This post closes the corner between a chiller's rear wall and its filter door, and frames that door. Datum: deck level at the outer corner; distances in mm forward from the rear face, inward from the side face, and up.
- Rear wall: 1.5 thick, flat, ending 3 short of the side face.
- Door opening starts 136 forward. The door is 21.5 deep and flush outside.
- Its latch, 958 up, swings a cam whose tip comes to 140 forward and whose front lies 24 inward.
- A filter rail lies 23.5 inward. It is held by a 4.2 mm screw, 145 forward and 1069 up, and carries about 50 N between two such posts and its own end shelves.
- Roof: underside 1178.5 up; M6 bolts 15 and 38 forward, 13 inward, tightened from above.
- Indoor workshop air.
- 400 a year.

Door, latch, rail and roof all meet at this corner, so the section follows from them. I bend it from 1.5 mm galvanised sheet, 1,178.5 mm high.

From the side face it steps in 22 mm, which leaves 0.5 mm behind the door's 21.5 mm. Then comes an 18 mm lip. The latch cam overlaps it by 14 mm, and its back, 23.5 mm in, is the face the filter rail is drawn against. The 4.8 mm screw hole sits in the middle of the lip.

At the rear a 22 mm flange laps behind the wall and is spot welded to it every 100 mm.

The roof bolts can only be turned from above, and 1.5 mm of sheet is too thin to thread for M6. A tab folded in at the top, 42 × 23 mm, therefore has two 8.7 mm holes for clinch nuts.

The model, in FreeCAD:

```python
"""Rear post. The filter side's wide post, folded apart from its wall and spot welded to it every 100 along the lap

The origin is at deck level on the rear face, midway across the cabinet: forward is -x, and the side face is y = 355.
"""

import math

import FreeCAD as App
import Part
from FreeCAD import Vector

CLINCH_M6 = 8.7
CLEAR_SCREW = 4.8
LENGTH, WIDTH, TOP = 940, 710, 1330
END, SIDE = LENGTH / 2, WIDTH / 2
SHEET = 1.5
CASTOR_H, BASE_H = 105, 45
DECK = CASTOR_H + BASE_H
WALL_H = TOP - SHEET - DECK
FAR_BAY = 334
REBATE = 22
LIP = 18
ROOF_TAB = (42, 23)
ROOF_TAB_X = -28
POST_LAP = 22
ROOF_BOLTS = [(x, s * (SIDE - 13)) for x in (432, 455) for s in (-1, 1)]
RAIL_Z = 1230
RAIL_SCREW_X = FAR_BAY - 9
RAIL_SCREW_DROP = 11


def outline(*points):
    """A closed outline through (point, corner radius), with square corners where there is a radius."""
    corners = []
    for i, (p, r) in enumerate(points):
        a = (points[i - 1][0] - p).normalize()
        b = (points[(i + 1) % len(points)][0] - p).normalize()
        corners.append((p + a * r, p + (a + b) * (r * (1 - math.sqrt(0.5))), p + b * r, r))
    edges = []
    for (start, middle, end, r), following in zip(corners, corners[1:] + corners[:1]):
        if r:
            edges.append(Part.Arc(start, middle, end).toShape())
        edges.append(Part.LineSegment(end, following[0]).toShape())
    return Part.Face(Part.Wire(edges))


def folded(t, along, *line):
    """A sheet that lies to the left of the line, bent to an inside radius of one thickness and extruded by along."""
    normal = Vector(along).normalize()
    points = [Vector(*p) for p in line]
    lefts = [normal.cross(b - a).normalize() for a, b in zip(points, points[1:])]
    face, back = [], []
    for p, before, after in zip(points, [lefts[0], *lefts], [*lefts, lefts[-1]]):
        q, turn = p + (before + after) * (t / (1 + before.dot(after))), before.cross(after).dot(normal)
        on_face, on_back = (0, 0) if abs(turn) < 1e-6 else (2 * t, t) if turn > 0 else (t, 2 * t)
        face.append((p, on_face))
        back.append((q, on_back))
    return outline(*face, *back[::-1]).extrude(along)


far, step = FAR_BAY - END, SIDE - REBATE
post = folded(
    SHEET,
    Vector(0, 0, WALL_H),
    (-SHEET, SIDE - POST_LAP, 0),
    (-SHEET, SIDE, 0),
    (far, SIDE, 0),
    (far, step, 0),
    (far - LIP, step, 0),
)

# The roof tab, folded inward from the top edge near the rear corner, between two reliefs
width, reach = ROOF_TAB
root = WALL_H - 3 * SHEET
relief = Part.makeBox(
    width + 3 * SHEET, SHEET, 3 * SHEET,
    Vector(ROOF_TAB_X - width / 2 - 1.5 * SHEET, SIDE - SHEET, root),
)
left = ROOF_TAB_X - width / 2
tab = folded(
    SHEET,
    Vector(width, 0, 0),
    (left, SIDE, root),
    (left, SIDE, WALL_H),
    (left, SIDE - reach, WALL_H),
)
post = post.cut(relief).fuse(tab)

# lets the corner's punch end short of the tab
corner = Part.makeBox(
    6 * SHEET, 6 * SHEET, 3 * SHEET,
    Vector(-SHEET - 3 * SHEET, SIDE - 3 * SHEET, root),
)

holes = [
    Part.makeCylinder(CLINCH_M6 / 2, 10, Vector(x - END, y, WALL_H - 5))
    for x, y in ROOF_BOLTS if y > 0
]
holes.append(Part.makeCylinder(
    CLEAR_SCREW / 2, 10,
    Vector(RAIL_SCREW_X - END, step - 5, RAIL_Z - RAIL_SCREW_DROP - DECK),
    Vector(0, 1, 0),
))

result = post.cut([corner, *holes]).removeSplitter()
Part.show(result)
```
